Four leads rise from a motor's winding through a window in its cast housing, into the electronics box above. They must not chafe on metal.

- Datum: centre of the window, on the housing's top surface.
- Window: 20 x 12, corner radius 3, narrowing downward by 3° a side; the wall is about 4.4 thick.
- The box's floor lies 2.8 above the surface and has an opening of about the same size over the window. The floor is 3.1 thick; above it the leads turn to the rear, 1.5 clear of it. A plastic sheet 0.5 thick is glued on the floor, with its opening 0.45 wider on each side than the box's.
- Leads: 1.6 diameter, at -6, -2, 2 and 6 along the window's long middle line. Three carry motor current at up to 700 V; the fourth is a sensor pair.
- The leads already have their ends fixed in the winding, and some have plugs on.
- Air from the winding may reach 120 °C.
- 6,000 a year.

Leads with plugs on cannot be threaded through a hole, so each of the four 1.6 holes opens to the front edge through a slit 1 wide. The lead is pushed in sideways, and the rubber closes round it.

Silicone stands the heat and is soft enough for that. It is moulded, since the piece has a step and a taper that sheet cannot give.

The plug is 2 deep and 0.2 larger than the window on each side, so it stays put during assembly. Above it a brim 3 thick reaches 1.5 past the window all round. The gap to the box is only 2.8, so the box presses the brim down by 0.2 and no fastener is needed. Plug and brim also cover the upper edge of the housing's window. The lower 2.4 of its wall stays bare, but the holes keep the leads nearly 3 clear of it.

The edge of the box's opening is bare too, and the leads turn over it with only 1.5 to spare. If they are drawn down, the plastic sheet alone holds them 0.2 off the metal at best, and not at all where it is glued 0.45 off centre, so they could chafe on it. A collar 1.2 thick therefore rises 4 from the brim, through the box's opening. It is 0.8 smaller than the window on each side, so the box drops over it, and hollow, so the leads can begin their turn right above the brim. The slits run through its front as well.

The collar ends 1.1 above the box's floor and 0.4 below the leads. Leads that are drawn down rest on its rubber, with the metal edge 1.1 lower and 0.9 farther out. Heat-shrink sleeves would guard them too, but a sleeve must go on before the plug, and some plugs are on already.

CAD program (FreeCAD, mm):

```python
"""Motor grommet. It sits in the housing's front window, and the drive box holds it down.

The window's centre is at x = 0, y = 117, and z = 0 is the housing's top surface; y runs rearward, z up.
"""

import math
import FreeCAD as App
import Part
from FreeCAD import Vector

TRAY_Z = 33.8
WINDOWS = [(0, 117, 20, 12), (-2, 150, 26, 14)]  # motor leads, socket leads: x, y, wide, long
WINDOW_R = 3
LEAD_D = {"phase": 1.6, "power": 2.2, "signal": 2.2, "encoder": 2.8}
GROMMET_BRIM = 1.5
GROMMET_GRIP = 0.2
GROMMET_SLIT = 1
GROMMET_COLLAR = (0.8, 1.2, 4)  # in from the window's edge, wall, height: it keeps the leads off the edge of the box's opening
BOX_Z = 36.6


def tan(degrees):
    return math.tan(math.radians(degrees))


def window_outline(window, more, z):
    """The window's rounded outline at height z, grown by more."""
    x, y, wide, long = window
    radius = WINDOW_R + more
    dx, dy = wide / 2 - WINDOW_R, long / 2 - WINDOW_R
    arcs = []
    for start, cx, cy in ((0, x + dx, y + dy), (90, x - dx, y + dy), (180, x - dx, y - dy), (270, x + dx, y - dy)):
        points = [Vector(cx + radius * math.cos(math.radians(a)), cy + radius * math.sin(math.radians(a)), z)
                  for a in (start, start + 45, start + 90)]
        arcs.append(Part.Arc(*points).toShape())
    edges = []
    for arc, following in zip(arcs, arcs[1:] + arcs[:1]):
        end = arc.valueAt(arc.LastParameter)
        edges += [arc, Part.LineSegment(end, following.valueAt(following.FirstParameter)).toShape()]
    return Part.Wire(edges)


def drafted(window, more, z, length, draft):
    """A prism on the window's outline, up from z (or down), that narrows by the draft angle."""
    return Part.makeLoft([window_outline(window, more, z),
                          window_outline(window, more - abs(length) * tan(draft), z + length)], True, True)


def slit(x, y, diameter, length, z, high):
    """A lead's hole with its slit, which runs forward."""
    r, half = diameter / 2, GROMMET_SLIT / 2
    mouth = y - math.sqrt(r**2 - half**2)
    right, left = Vector(x + half, mouth, z), Vector(x - half, mouth, z)
    arc = Part.Arc(right, Vector(x, y + r, z), left).toShape()
    sides = Part.makePolygon([left, Vector(x - half, y - length, z), Vector(x + half, y - length, z), right])
    return Part.Face(Part.Wire([arc] + sides.Edges)).extrude(Vector(0, 0, high))


MOTOR_WAYS = {name: (x, WINDOWS[0][1], LEAD_D["phase"]) for name, x in (("thermistor", -6), ("U", -2), ("V", 2), ("W", 6))}
window = WINDOWS[0]
ways = MOTOR_WAYS
brim = BOX_Z - TRAY_Z + GROMMET_GRIP
depth = 2
draft = 3
inset, wall, high = GROMMET_COLLAR

plug = drafted(window, GROMMET_BRIM, 0, brim, 1)
plug = plug.fuse(drafted(window, -inset, brim, high, 1))
plug = plug.cut(drafted(window, -inset - wall, brim + high, -high, 1))  # room for the leads to turn
plug = plug.fuse(drafted(window, GROMMET_GRIP, 0, -depth, draft)).removeSplitter()

reach = brim + depth + GROMMET_BRIM + high
for x, y, diameter in ways.values():
    plug = plug.cut(slit(x, y, diameter, window[3], -reach, 2 * reach))

result = plug.removeSplitter()
Part.show(result)
```
